Around the propeller of a pool robot stands a fixed upright duct that lets water in below the blades, takes out its swirl above them and keeps a 12 mm test finger away from both sides. Heights start at the step of the motor tower that carries it. The step is 51.8 mm across, with a spigot of 49.7 mm, narrowing to 49.4 at 10 mm. A key at the rear, 2.3 mm wide and 5 mm tall, reaches a radius of 26 mm. The propeller is 47.6 mm across; its blades lie between 46 and 66 mm and its hub ends at 66.7. Near the top a sleeve of 55.5 mm bore surrounds the duct, and two ribs of the cap above, outside a radius of 25.3 mm, come down to 128.5 mm. The flow is 10 m³/h, the swirl torque up to 0.17 N m. It lifts out for service; 40,000 a year.

Everything is in one ABS moulding, 55 mm outside and 128.2 mm long, which leaves 0.3 mm under the cap's ribs. Split halves form the outside and the slots, and a slide from each end forms the bore. The bore is therefore narrowest, 49 mm, where the slides meet at the foot of the vanes, just above the blades.

Sixteen slots in four rows let the water in. They are about 7 mm high at the bore, too low for the finger, and their 2,170 mm² keep the water near 1.3 m/s.

Above the propeller nine vanes, 51 mm tall, straighten the flow. Between two of them a round bar of 10.8 mm at most reaches the blades. Their hub is cored from below to about 2 mm of wall, so that it doesn't sink.

The swirl tries to turn the tube with 0.17 N m, or 7 N at the key. A 3.4 mm notch in the foot takes that and sets the tube's position.

CAD program (build123d, mm):

```python
"""Pump tube. Water enters by the slots under the propeller; the vanes above it take out the swirl. Both keep fingers out.

The step of the motor tower, where the text's heights start, lies at z = 145 here; +y is the rear.
"""

import math
from build123d import *

DRAFT, LEAST_DRAFT = 1.0, 0.55
SIDES = (1, -1)
TOWER_STEP = 145
TUBE_OD, TUBE_BORE, VANES, VANE_Z = 55, 49, 9, (213, 264)
TUBE_SLOTS, TUBE_SLOT_H = [156 + 8.4 * k for k in range(4)], 6.5
SEAT_Z = 273.5


def corners(points):
    return [q for p in points for q in (p if isinstance(p, list) else [p])]


def outline(points):
    """A closed wire through corners, rounded where they give a radius; a list among them is a smooth run."""
    flat, pieces, k = corners(points), [], 0
    for p in points:
        if isinstance(p, list):
            pieces.append(Edge.make_spline([Vector(*q) for q in p]))
        elif len(p) == 3:
            at = Vector(*p[:2])
            a, b = ((Vector(*flat[i % len(flat)][:2]) - at).normalized() for i in (k - 1, k + 1))
            half = math.radians(a.get_angle(b)) / 2
            reach = p[2] / math.tan(half)
            pieces.append(Edge.make_three_point_arc(at + a * reach, at + (a + b).normalized() * (p[2] / math.sin(half) - p[2]), at + b * reach))
        else:
            pieces.append(Vector(*p))
        k += len(p) if isinstance(p, list) else 1
    edges = []
    for this, following in zip(pieces, pieces[1:] + pieces[:1]):
        end = this if isinstance(this, Vector) else this @ 1
        start = following if isinstance(following, Vector) else following @ 0
        edges += [this] * isinstance(this, Edge) + ([Edge.make_line(end, start)] if (end - start).length > 1e-6 else [])
    return Wire(edges)


def inset(points, by):
    """The outline moved inward."""
    flat = [Vector(*p[:2]) for p in corners(points)]
    sense = math.copysign(1, sum(a.cross(b).Z for a, b in zip(flat, flat[1:] + flat[:1])))
    moved = []
    for k, p in enumerate(corners(points)):
        a, b = (flat[k] - flat[k - 1]).normalized(), (flat[(k + 1) % len(flat)] - flat[k]).normalized()
        at = flat[k] + Vector(-a.Y - b.Y, a.X + b.X) * (sense * by / (1 + a.dot(b)))
        moved.append((at.X, at.Y, *(max(r - by * math.copysign(1, a.cross(b).Z * sense), 0.4) for r in p[2:])))
    moved = iter(moved)
    return [[next(moved) for _ in p] if isinstance(p, list) else next(moved) for p in points]


def prism(points, plane, start, end, draft=0):
    """The outline, drawn at start along the plane's normal and run on to end; draft narrows it toward end."""
    if draft:
        return stacked([(start, points), (end, inset(points, abs(end - start) * math.tan(math.radians(draft))))], plane=plane)
    with BuildPart() as feature:
        with BuildSketch(plane.offset(start)):
            make_face(outline(points).edges())
        extrude(amount=end - start, dir=plane.z_dir)
    return feature.solid()


def along(points, y0, y1, draft=0):
    return prism(points, Plane.XZ, -y0, -y1, draft)


def upright(points, z0, z1, draft=0):
    return prism(points, Plane.XY, z0, z1, draft)


def stacked(levels, ruled=True, plane=Plane.XY):
    """A loft through (height, outline) levels."""
    return Solid.make_loft([plane.offset(z) * outline(points) for z, points in levels], ruled=ruled)


def rectangle(x0, x1, y0, y1, *radius):
    return [(x0, y0, *radius), (x1, y0, *radius), (x1, y1, *radius), (x0, y1, *radius)]


def turned(profile, x=0, y=0):
    """A (radius, z) outline revolved about an upright axis."""
    with BuildPart() as feature:
        with BuildSketch(Plane.XZ):
            make_face(outline(profile).edges())
        revolve(axis=Axis.Z)
    return Pos(x, y) * feature.solid()


def rod(start, end, d, draft=0):
    """A round bar, d across at its start; draft narrows it toward its end."""
    way = Vector(end) - Vector(start)
    plane = Plane(start, z_dir=way)
    if not draft:
        return Solid.make_cylinder(d / 2, way.length, plane)
    return Solid.make_cone(d / 2, d / 2 - way.length * math.tan(math.radians(draft)), way.length, plane)


def post(x, y, z0, z1, d, draft=0):
    return rod((x, y, z0), (x, y, z1), d, draft)


def ring_of(shape, count, start=0):
    return [Rot(0, 0, start + 360 * k / count) * shape for k in range(count)]


def tube_bore(t):
    top, r = SEAT_Z, TUBE_BORE / 2 + t
    return turned([(0, TOWER_STEP - 1), (r + 0.65, TOWER_STEP - 1), (r, VANE_Z[0]), (r + 0.6, top + 1), (0, top + 1)])


top = SEAT_Z - 0.3
vane = upright(rectangle(5, TUBE_BORE / 2 + 1, -1.1, 1.1), *VANE_Z, LEAST_DRAFT)
slots = [along(rectangle(side * 1.8, side * 21.5, z, z + TUBE_SLOT_H, 2), way * 8, way * 30, -DRAFT) for side in SIDES for way in SIDES
         for z in TUBE_SLOTS]
with BuildPart() as tube:
    add(post(0, 0, TOWER_STEP, top, TUBE_OD))
    add(tube_bore(0), mode=Mode.SUBTRACT)
    add([*ring_of(vane, VANES, 90), turned([(0, VANE_Z[0]), (6.8, VANE_Z[0]), (6.3, VANE_Z[1], 3), (0, VANE_Z[1])])])
    add([*slots, post(0, 0, VANE_Z[0] - 1, VANE_Z[1] - 2.5, 9.4, LEAST_DRAFT),
         along(rectangle(-1.7, 1.7, TOWER_STEP - 1, TOWER_STEP + 5.5), 20, 30)], mode=Mode.SUBTRACT)

result = tube.part
```
